If the control overruns, this piece stops a robot's waist. It hangs from the flat underside of the aluminium turret, which is the datum, and strikes a polyurethane buffer at either end of the swing. The buffers are Ø40 mm, centred 169 mm from the waist axis and 47 mm below the datum; over the squeeze, the turret's angle to the buffer's face runs from 18.5° to about 13.5°. The blow is estimated at 28 kN. An inductive switch at 174 mm radius, its face 68 mm below the datum, must see the piece from 1 mm away. A cable tube reaches out to 149 mm radius; the column's wall begins at 200 mm radius, from 38 mm below the datum. One per robot makes 100 a year.

The blow acts sideways on a short cantilever, so the shape is a wedge on a wide foot, milled in one piece from C45 bar.

The flanks are inclined at 15°, about the middle of the contact angles, so they lie nearly flat on the buffer while it is squeezed. The wedge is 40 mm deep along the radius and 26 mm thick on average. The buffer's centre is 33 mm from its root: 28,000 × 33 / (40 × 26² / 6) ≈ 205 MPa for that average, and about 250 MPa at the corners of the thick end, which C45 bears.

The foot is 124 mm long and 14 mm thick, with four M10 screws at 31 and 51 mm either side of the middle. Tipping about the foot's edge, the farthest screw takes about 6.6 kN. A Ø12 dowel in the centre helps to carry the shear.

At 67 mm tall, the tip passes 1 mm above the switch. Centred on 174 mm radius, the wedge spans 154 to 194 mm and clears both the tube and the wall.

The part in FreeCAD (millimetres):

```python
"""Stop dog, drawn upside down: z = 0 is the foot's face on the turret's underside, and z runs downward.
The waist axis is at x = 174, y = 0, so the wedge's thick end faces outward, to the column's wall."""

import math
import FreeCAD as App
import Part
from FreeCAD import Vector

CLEARANCE = {10: 11}
DOWEL = 12
DOG_FOOT, DOG_W, DOG_H, DOG_ANGLE = (40, 124, 14), 26, 67, 15
DOG_BOLTS = [(0, y) for y in (-51, -31, 31, 51)]
DOG_DOWEL = 17


def slab(points, radius, low, high):
    """A prism on the given corners, with its upright edges rounded."""
    corners = [Vector(x, y, low) for x, y in points]
    outline = Part.Face(Part.makePolygon(corners + corners[:1]))
    solid = outline.extrude(Vector(0, 0, high - low))
    upright = [e for e in solid.Edges if abs(e.Vertexes[0].Z - e.Vertexes[1].Z) > 1]
    return solid.makeFillet(radius, upright)


def dog_outlines():
    """The foot, and the wedge whose flanks lie flat on the buffers."""
    x, y = DOG_FOOT[0] / 2, DOG_FOOT[1] / 2
    outer, inner = (DOG_W / 2 + side * x * math.tan(math.radians(DOG_ANGLE)) for side in (1, -1))
    return [(-x, -y), (x, -y), (x, y), (-x, y)], [(-x, -outer), (x, -inner), (x, inner), (-x, outer)]


foot, wedge = dog_outlines()
part = slab(foot, 5, 0, DOG_FOOT[2]).fuse(slab(wedge, 3, DOG_FOOT[2], DOG_H)).removeSplitter()

for x, y in DOG_BOLTS:
    part = part.cut(Part.makeCylinder(CLEARANCE[10] / 2, DOG_FOOT[2] + 0.4, Vector(x, y, -0.2)))

dowel = Part.makeCylinder(DOWEL / 2, DOG_DOWEL + 0.2, Vector(0, 0, -0.2))
tip = Part.makeCone(DOWEL / 2, 0, 0.18 * DOWEL, Vector(0, 0, DOG_DOWEL))
part = part.cut(dowel.fuse(tip))

result = part.removeSplitter()
Part.show(result)
```
